Needed: the belt pulley on a mower's upright crankshaft, just above a cutter that slides up and down for the cutting height.

From the belt's middle plane:
- The 25 mm shaft has a shoulder at +10 and an 8 x 7 mm key, whose flat sides end at +5.
- A 40 mm sleeve below the pulley clamps it against that shoulder. The sleeve's top is at +1.
- At the highest cut, the cutter's neck, 52 mm across, also rises to +1 round the sleeve. It turns with the shaft.
- A fixed plate lies at +10, with a 70 mm hole.
- Fixed members stand 51.5 mm from the axis.

It drives an 800 W generator by an SPZ belt to ISO 4183. The generator's pulley has a 63 mm datum and should turn at 4,300 to 4,800 rpm at 3,600 engine rpm. We build 300 a year.

The speeds allow a datum diameter of 76 to 84 mm, and the cutter's neck decides within that. The neck must rise inside the pulley, so I recess it from below, 54 mm wide, with 1 mm clear all round. With an 80 mm datum the groove's bottom is at 31 mm radius, which leaves a 4 mm wall round the recess. At 76 mm only 2 mm would be left.

The recess ends at +1, where the sleeve clamps the pulley and the neck finds its upper stop. A 50 mm hub goes on up to the shoulder at +10, below the fixed plate's hole. The rim is 84 mm across and 16 mm wide, 2 mm below that plate.

The key bears on only 4 mm of hub, but the generator takes just 2.5 N m: 200 N on 12 mm², or 17 MPa.

It is turned from C45, with groove and bore in one chucking so they run true, then broached.

The part in build123d (millimetres):

```python
"""Engine pulley. Recessed from below, so that the cutter's boss can rise into it"""

from math import radians, tan
from build123d import *

KEY_8 = (8, 7, 4, 3.3)
CRANK_D = 25
BELT_TOP = 9.7
GROOVE_ANGLE, GROOVE_DEPTH, GROOVE_OVER = 34, 11, 2
ENGINE_PULLEY_D = 80
PULLEY_W = 16
ENGINE_PULLEY_HUB = (50, 1, 10)
PULLEY_RECESS_D = 54  # under the engine pulley's hub, for the cutter's boss
ON_FLOOR = (Align.CENTER, Align.CENTER, Align.MIN)
FROM_CORNER = (Align.MIN, Align.MIN, Align.MIN)


def outline(points, plane=Plane.XY, r=0):
    """A closed outline, with its corners rounded by r."""
    with BuildSketch(plane) as shape:
        with BuildLine():
            Polyline(*points, close=True)
        make_face()
        if r:
            fillet(shape.vertices(), r)
    return shape.sketch


def rod(d, z0, z1, at=(0, 0), mode=Mode.ADD):
    """Adds or cuts an upright round from z0 to z1."""
    with Locations((*at, z0)):
        Cylinder(d / 2, z1 - z0, align=ON_FLOOR, mode=mode)


def bore(d, z0, z1, at=(0, 0)):
    rod(d, z0, z1, at, Mode.SUBTRACT)


def block(x0, x1, y0, y1, z0, z1, mode=Mode.ADD):
    """Adds or cuts a block between these faces."""
    with Locations((x0, y0, z0)):
        Box(x1 - x0, y1 - y0, z1 - z0, align=FROM_CORNER, mode=mode)


def keyway(key, d, z0, z1):
    """Cuts a hub's keyway toward +x in a bore of diameter d."""
    block(0, d / 2 + key[3], -key[0] / 2, key[0] / 2, z0, z1, Mode.SUBTRACT)


def groove_half(depth):
    """Half the width of an SPZ groove at this depth under its rim."""
    return BELT_TOP / 2 - depth * tan(radians(GROOVE_ANGLE / 2))


def pulley(datum_d, hub, shaft_d, key):
    """SPZ pulley with its groove on z = 0"""
    rim = datum_d / 2 + GROOVE_OVER
    with BuildPart() as wheel:
        rod(2 * rim, -PULLEY_W / 2, PULLEY_W / 2)
        rod(*hub)
        bore(shaft_d, -PULLEY_W / 2, hub[2])
        circles = wheel.edges().filter_by(GeomType.CIRCLE)
        chamfer(circles.filter_by(lambda e: e.radius > rim - 1 or e.radius < shaft_d / 2 + 1), 0.5)
        root, mouth = groove_half(GROOVE_DEPTH), groove_half(-1)
        revolve(outline([(rim - GROOVE_DEPTH, -root), (rim + 1, -mouth), (rim + 1, mouth), (rim - GROOVE_DEPTH, root)], Plane.XZ), Axis.Z, mode=Mode.SUBTRACT)
        keyway(key, shaft_d, *hub[1:])
    return wheel.part


with BuildPart() as wheel:
    add(pulley(ENGINE_PULLEY_D, ENGINE_PULLEY_HUB, CRANK_D, KEY_8))
    bore(PULLEY_RECESS_D, -PULLEY_W / 2, ENGINE_PULLEY_HUB[1])
    chamfer(wheel.edges().filter_by(GeomType.CIRCLE).group_by(Axis.Z)[0].sort_by(SortBy.RADIUS)[0], 0.5)

result = wheel.part
```
